- Lifts one corner of a 125 g quadcopter. Turns anticlockwise seen from above.
- Two per craft, 200,000 a year: one stands above its arm, the other hangs below its arm. Both must lift upward.
- Distances count from the hub's middle, along the rotor axis.
- Shaft: a 3 mm head ends 1.7 mm away, on the arm's side. From it a hexagon, 2.5 mm across flats, runs 3.3 mm on through the hub. An M1.6 screw enters its end; screw head 3.2 x 1.3 mm.
- Arm: bearing flange 3.9 mm away; pod 9.3 mm away, out to radius 12.4.
- Next rotor axis: 163 mm. Skid leg: 74 mm from the axis of the hanging copy, at the height of its blade tips.
- Lift 0.31 N at 4,500 rpm in hover, 0.45 N at 5,500 rpm; peak torque 10 mN m.
- Hover power matters most. It will hit furniture and people.

For a given lift, the ideal power falls as the disc grows. I take 136 mm, which leaves 27 mm to the next disc of the same size, but only 6 mm to the skid leg. The leg is what limits the disc.

Two blades carry the load. They are widest at 21 mm radius, with a 16.6 mm chord set at 20 degrees, and taper to 8 mm at 12 degrees by the tip. Thickness falls from 2.5 mm at the root to 0.8 mm, and from the widest point outward the edges are a blunt 0.55 mm. Polypropylene bends in a collision where a stiffer plastic would snap. At 5,500 rpm the tips move at 39 m/s, where the corners of a square end can cut skin or injure an eye. So both corners of each tip are rounded to a 3 mm radius, seen from above. At that speed even a round tip can still injure an eye: the user's guide must say to keep faces away from turning rotors.

The copy below its arm takes its shaft from the other end, so the hub is the same at both ends. Each has a recess 3.4 mm across and 1.3 mm deep, which accepts either the shaft's head or the screw's. Between them a hexagon carries the torque. It is 3.4 mm long against the shaft's 3.3, so the screw clamps the hub, not the shaft.

The collar is 6 mm high and clears the bearing flange by 0.9 mm.

CAD program (build123d, mm):

```python
"""Propeller A."""

from functools import cache
from math import radians, tan
from build123d import *

FINE = 0.6  # default draft of posts(), in degrees; the recesses here have none
CUT = Mode.SUBTRACT
STAND = (Align.CENTER, Align.CENTER, Align.MIN)
HEX_AF = 2.5
HUB_D = 7.6
HUB_H = 3
COLLAR_D = 5.5
COLLAR_H = 6
HEAD_SINK = 1.3
SINK_D = 3.4
BLADE_ROOT = [(1.5, (3.1, 0.1), (-3.1, -0.1), 2.5, 0, 2.1), (6.4, (3, 0.6), (-3.3, -0.6), 2.2, 0.15, 1.2), (11.3, (4.1, 1), (-4.6, -2), 1.7, 0.4, 0.7),
              (16.2, (5.6, 1.2), (-6.8, -3.7), 1.3, 0.65, 0.6), (21, (6.4, 1.1), (-9.2, -4.7), 1.1, 0.8, 0.55)]
BLADE_OUTER = [BLADE_ROOT[-1], (32.7, (6.2, 1), (-7.9, -3.8), 1, 0.7, 0.55), (44.4, (5.4, 0.9), (-6.9, -2.9), 0.95, 0.55, 0.55),
               (56.1, (4.3, 0.8), (-5.9, -2), 0.9, 0.45, 0.55), (67.8, (3, 0.7), (-4.9, -1), 0.8, 0.3, 0.55)]
TIP_END, TIP_SIDES, TIP_R = 67.75, (3.4, -5.2), 3  # a round-cornered outline, seen from above, trims each tip; its sides lie just outside the blade's edges


def slope(angle):
    return tan(radians(angle))


def posts(places, d, start, end, mode=Mode.ADD, draft=FINE):
    """Round posts or cored holes along z, d across at start and drafted toward end."""
    height = abs(end - start)
    with Locations(*(Location((x, y, start), (180 * (end < start), 0, 0)) for x, y in places)):
        if draft:
            Cone(d / 2, d / 2 - height * slope(draft), height, align=STAND, mode=mode)
        else:
            Cylinder(d / 2, height, align=STAND, mode=mode)


def level(part, z):
    """The edges that lie at that height."""
    return part.edges().filter_by(lambda e: all(abs(e.position_at(t).Z - z) < 1e-3 for t in (0, 0.5, 1)))


def blade_line(row, lift):
    """Points across a blade from the trailing to the leading edge: its top (lift 1), mean line (0) or underside (-1)."""
    x, (lead_y, lead_z), (trail_y, trail_z), thick, camber, edge = row
    points = []
    for t in (0, 0.25, 0.5, 0.75, 1):
        belly = 4 * t * (1 - t)
        points.append((x, trail_y + t * (lead_y - trail_y), trail_z + t * (lead_z - trail_z) + camber * belly + lift * (edge + (thick - edge) * belly) / 2))
    return points


def blade_section(row):
    top, under = blade_line(row, 1), blade_line(row, -1)
    with BuildLine() as outline:
        Spline(*top)
        Line(top[-1], under[-1])
        Spline(*under[::-1])
        Line(under[0], top[0])
    return Face(Wire(outline.edges()))


@cache
def make_propeller_a():
    """Turns anticlockwise seen from above. The hub takes its shaft from either end."""
    with BuildPart() as propeller:
        Cylinder(HUB_D / 2, HUB_H, rotation=(0, 0, 90))
        Cylinder(COLLAR_D / 2, COLLAR_H)
        fillet(level(propeller, COLLAR_H / 2) + level(propeller, -COLLAR_H / 2), 0.4)
        for rows in (BLADE_ROOT, BLADE_OUTER):
            blade = loft([blade_section(row) for row in rows], mode=Mode.PRIVATE)
            with PolarLocations(0, 2):
                add(blade)
        with BuildSketch():  # what the rounding takes from the corners of the tips
            for way in (1, -1):
                middle = way * sum(TIP_SIDES) / 2
                with Locations((way * TIP_END, middle)):
                    Rectangle(1.9 * TIP_R, 4 * TIP_R)
                with Locations((way * (TIP_END - 2 * TIP_R), middle)):
                    RectangleRounded(4 * TIP_R, TIP_SIDES[0] - TIP_SIDES[1], TIP_R, mode=CUT)
        extrude(amount=COLLAR_H, both=True, mode=CUT)
        with BuildSketch():
            RegularPolygon((HEX_AF + 0.04) / 2, 6, major_radius=False)
        extrude(amount=COLLAR_H, both=True, mode=CUT)
        for way in (1, -1):
            posts([(0, 0)], SINK_D, way * COLLAR_H / 2, way * (COLLAR_H / 2 - HEAD_SINK), CUT, 0)
    return propeller.part


result = make_propeller_a()
```
